A zoom camera stands on the foredeck of an underwater vehicle. It needs a cover that guards it and holds foam for lift. Datum: camera axis, at the front pair of fixing screws; x sideways, y aft, z up.

- Fixing: M4 threads in the camera's clamps at z = 50, x = ±21.5, y = 0 and y = 73.
- Camera: front ring 80 mm across, its face at y = -46; tube 76 mm.
- A separate lens hood, 102 mm wide, sits round the ring, with its back at y = -36. It takes three 2.2 mm tapping screws at 44.5 mm radius, at 30, 150 and 270 degrees.
- Room for at least 0.45 litre of rigid foam beside the camera.
- Legs and lamps to each side leave ±90 mm. Screw heads on the deck reach z = -60.
- Loads: about 5 N of foam lift, 6 N of drag.
- It floods and must let all air out. Sun; 30 a year.

Lift and drag are a few newtons, so the cover is a thin ASA box that floods. It is 162 mm wide, with 3 mm walls. Flat facets suit it: slabs of foam cut from sheet lie straight against them. It is printed upside down on its flat top.

The four M4 screws go through that top into the camera's clamps, so the cover slides off forward in one piece with its foam. Its side walls end at z = -54, above the deck's screw heads.

The front wall is raked, with a pocket for the lens hood. Behind the hood 5 mm of wall remains, enough for the tapping screws to bite, with an 81.5 mm hole for the camera's ring.

A slot 44 mm long and 2.5 wide at the front of the top lets trapped air out. Windows in the slopes show the foam.

The part in CadQuery (millimetres):

```python
"""Shroud, drawn from the vehicle's origin: the brief's datum lies at (0, -205, 288), with the axes the same way."""

import cadquery as cq

SIDES = (1, -1)
CLEAR = {2.2: 2.5, 2.5: 2.9, 2.9: 3.3, 3: 3.4, 4: 4.5, 5: 5.5}  # clearance holes, ISO 273
PILOT = {2.2: 1.7, 2.9: 2.3}  # for tapping screws
PLAY = 0.3  # between printed pieces
CAMERA_Z = 288
RING_D = 80
CLAMP_Y = (-205, -132)
SHROUD_SCREW_X = 21.5
SHROUD = [(81, 234), (81, 311), (40, 341)]
SHROUD_WALL = 3
SHROUD_SIDE = [(-261, 227), (-243, 341), (-62, 341), (-62, 336), (-72, 325), (-93, 311), (-118, 303), (-125, 234), (-249, 234), (-252, 227)]
BEZEL = [(51, 238), (51, 309), (20, 335)]
BEZEL_BACK = -241
BEZEL_SLOT_R = 44.5
BEZEL_SCREW_ANGLES = (30, 150, 270)


def across(y, z=0):
    """The plane of (x, z) outlines at y; it faces the bow."""
    return cq.Workplane("XZ", origin=(0, y, z))


def both(half):
    """A half outline and its mirror image."""
    return [*half, *((-x, *rest) for x, *rest in half[::-1])]


def outline(corners):
    """A sketch from corners (x, y, radius)."""
    sketch = cq.Sketch().polygon([(x, y) for x, y, _ in corners + corners[:1]])
    for x, y, r in corners:
        sketch = sketch.reset().vertices(cq.selectors.NearestToPointSelector((x, y, 0))).fillet(r)
    return sketch.reset()


(w, bottom), (_, shoulder), (flat, top) = SHROUD

side = cq.Workplane("YZ", origin=(-100, 0, 0)).polyline(SHROUD_SIDE).close().extrude(200)
shroud = (
    across(-50)
    .polyline(both([(w, bottom - 10), *SHROUD[1:]]))
    .close()
    .extrude(220)
    .intersect(side)
)
front = shroud.faces(cq.selectors.NearestToPointSelector((0, -252, 284)))
shroud = front.edges("not <Z").chamfer(3)

cavity = (
    across(-50)
    .polyline(both([(w - SHROUD_WALL, bottom - 10), (w - SHROUD_WALL, shoulder - 1.5), (flat - 1, top - SHROUD_WALL)]))
    .close()
    .extrude(-50 - BEZEL_BACK - 5)
)
shroud = shroud.cut(cavity)

# two corner feet and a lug stand below the front wall
below = (
    across(-230)
    .polyline([(-66, 220), (66, 220), (60, bottom), (30, bottom), (26, 227.5), (18, 227.5), (16, bottom), (-60, bottom)])
    .close()
    .extrude(40)
)
shroud = shroud.cut(below)

bezel = (
    across(BEZEL_BACK)
    .polyline(both([(BEZEL[0][0] + PLAY, BEZEL[0][1] - PLAY), *((x + PLAY, z + PLAY) for x, z in BEZEL[1:])]))
    .close()
    .extrude(30)
)
ring = across(-230, CAMERA_Z).circle((RING_D + 1.5) / 2).extrude(30)
bezel_screws = (
    across(BEZEL_BACK, CAMERA_Z)
    .polarArray(BEZEL_SLOT_R, BEZEL_SCREW_ANGLES[0], 360, len(BEZEL_SCREW_ANGLES))
    .circle(PILOT[2.2] / 2)
    .extrude(-5)
)
shroud = shroud.cut(bezel).cut(ring).cut(bezel_screws)

# windows onto the foam
slope = cq.Plane(origin=(flat, 0, top), xDir=(0, 1, 0), normal=(top - shoulder, 0, w - flat))
window = (
    cq.Workplane(slope)
    .workplane(offset=-SHROUD_WALL - 1)
    .placeSketch(outline([(-219, -6, 3), (-124, -6, 4), (-124, -20, 10), (-136, -32, 4), (-222, -32, 3)]))
    .extrude(6)
)
shroud = shroud.cut(window).cut(window.mirror("YZ"))

opening = (
    cq.Workplane("XY", origin=(0, 0, top - 5))
    .placeSketch(outline(both([(10, -101, 2), (21, -93, 1), (9, -82, 2)])))
    .extrude(6)
)
vent = cq.Workplane("XY", origin=(0, -234.25, top - 2.5)).box(44, 2.5, 5)  # lets trapped air out
screws = (
    cq.Workplane("XY", origin=(0, 0, top))
    .pushPoints([(s * SHROUD_SCREW_X, y) for s in SIDES for y in CLAMP_Y])
    .circle(CLEAR[4] / 2)
    .extrude(-5)
)
shroud = shroud.cut(opening).cut(vent).cut(screws)

result = shroud
```
